Nine keys on a toy robot's back are pressed by children, and each must work a small switch on the circuit board behind. Take the board's face as z = 0 and its middle as x = y = 0.

The switches stand in a 3 × 3 grid at 11 mm pitch, centred on (0, 2), with their tops at z 5.1. The housing wall lies from z 6.4 to 8.2 and has a 7.6 mm round hole over each switch. Neighbouring parts leave room for x ±21.5 and y -15.9 to 22.

The keys should feel soft, return by themselves and never fall out. Board and housing are screwed together round the piece. We need 50,000 a year.

Nine loose keys would need nine springs and more handling, so the keys are one silicone mat that is its own spring. It is pressed in a shut mould.

The mat is 38 × 32 mm and 1.2 mm thick. It fills the space from z 5.2 to the housing wall at 6.4, just 0.1 mm above the switches, so a key acts almost at once. Two rails along its sides stand on the board. They carry the mat and keep it from resting on the switches.

Each key is 7 mm across, which leaves 0.3 mm all round in its hole. It rises 3.8 mm from the mat and stands 2 mm proud of the housing, with a rounded edge for the finger. The mat is wider than the holes and trapped behind the wall, so no key can be pulled out and no fastening is needed.

The part in CadQuery (millimetres):

```python
"""Keypad. A silicone mat with nine keys, standing on two rails over the board's switches; z = 0 is the board's face."""

import cadquery as cq

WALL = 1.8
BACK_Y = 60
BOARD_T = 1.6
BOARD_Y = 50.2
KEY_PITCH, KEY_D, KEY_H = 11, 7, 5.1
KEYS = tuple((i * KEY_PITCH, j * KEY_PITCH + 2) for j in (1, 0, -1) for i in (-1, 0, 1))

top = BACK_Y - WALL - BOARD_Y - BOARD_T
half, middle = 1.5 * KEY_PITCH + 2.5, KEYS[4][1]
bottom = KEY_H + 0.1
length = 2 * (half - 3)

mat = (
    cq.Workplane("XY", origin=(0, middle, bottom))
    .rect(2 * half, length)
    .extrude(top - bottom)
)

# Rails, narrowing toward the board
rails = (
    cq.Workplane(cq.Plane(origin=(0, middle, bottom), xDir=(1, 0, 0), normal=(0, 0, -1)))
    .pushPoints([(half - 1, 0), (1 - half, 0)])
    .rect(2, length)
    .extrude(bottom, taper=1)
)

key = (
    cq.Workplane("XZ")
    .polyline([
        (0, top),
        (KEY_D / 2, top),
        (KEY_D / 2 - 0.1, top + 3),
        (KEY_D / 2 - 0.8, top + 3.6),
        (0, top + 3.8),
    ])
    .close()
    .revolve(360, (0, 0), (0, 1))
)
keys = cq.Workplane("XY").pushPoints(KEYS).eachpoint(lambda at: key.val().moved(at))

result = mat.union(rails).union(keys)
```
